The sheet steel back cover of a weight tower, about 9 kg, hangs from the tower's top plate on two of these, and must come off by hand after a lift of 15 mm. Take the tower's back plane and the plate's top face as datums: the cover's inner face lies 1.5 mm outside the plane, the 10 mm thick plate ends 3 mm inside it, and a slot in the plate, 38 mm long and 10 mm wide, begins 21 mm inside it. There are 17.5 mm of free height above the plate. Indoors, 400 a year.

A strip folded twice does the job: one leg on the cover, a strap across the plate's edge, and a lip down into the slot. I use 2 mm DC01, the same sheet steel as a cover would be made of, so that it can be spot welded.

The leg is 25 mm long and fits the 4.5 mm gap between cover and plate. The lip hangs 23.5 to 25.5 mm inside the back plane, 2.5 mm past the slot's near edge. It is 12 mm deep, so it reaches right through the plate yet comes free within the 15 mm lift.

At 30 mm wide it has 4 mm of play at each end of the slot. Half the cover's weight, 44 N, at the full 25 mm reach bends the strap with 44 × 25 / 20 = 55 MPa. Both bends have a 2 mm inside radius.

The part in CadQuery (millimetres):

```python
"""Cover hook. It hangs the back cover on the top plate; its lip leaves the slot after a lift of 12 mm.

y points out of the tower from the cover's inner face, 1.5 mm outside the back plane; z = 0 is the plate's top face.
"""

import cadquery as cq

HOOK_W = 30
HOOK_L = 25
HOOK_T = 2
HOOK_LIP = 12

result = (
    cq.Workplane("YZ")
    # inner face, with bends of radius HOOK_T
    .moveTo(-HOOK_T, -HOOK_L)
    .lineTo(-HOOK_T, -HOOK_T)
    .tangentArcPoint((-2 * HOOK_T, 0), relative=False)
    .lineTo(-HOOK_L + HOOK_T, 0)
    .tangentArcPoint((-HOOK_L, -HOOK_T), relative=False)
    .lineTo(-HOOK_L, -HOOK_LIP)
    # outer face, back to the start
    .lineTo(-HOOK_L - HOOK_T, -HOOK_LIP)
    .lineTo(-HOOK_L - HOOK_T, -HOOK_T)
    .tangentArcPoint((-HOOK_L + HOOK_T, HOOK_T), relative=False)
    .lineTo(-2 * HOOK_T, HOOK_T)
    .tangentArcPoint((0, -HOOK_T), relative=False)
    .lineTo(0, -HOOK_L)
    .close()
    .extrude(HOOK_W / 2, both=True)
)
```
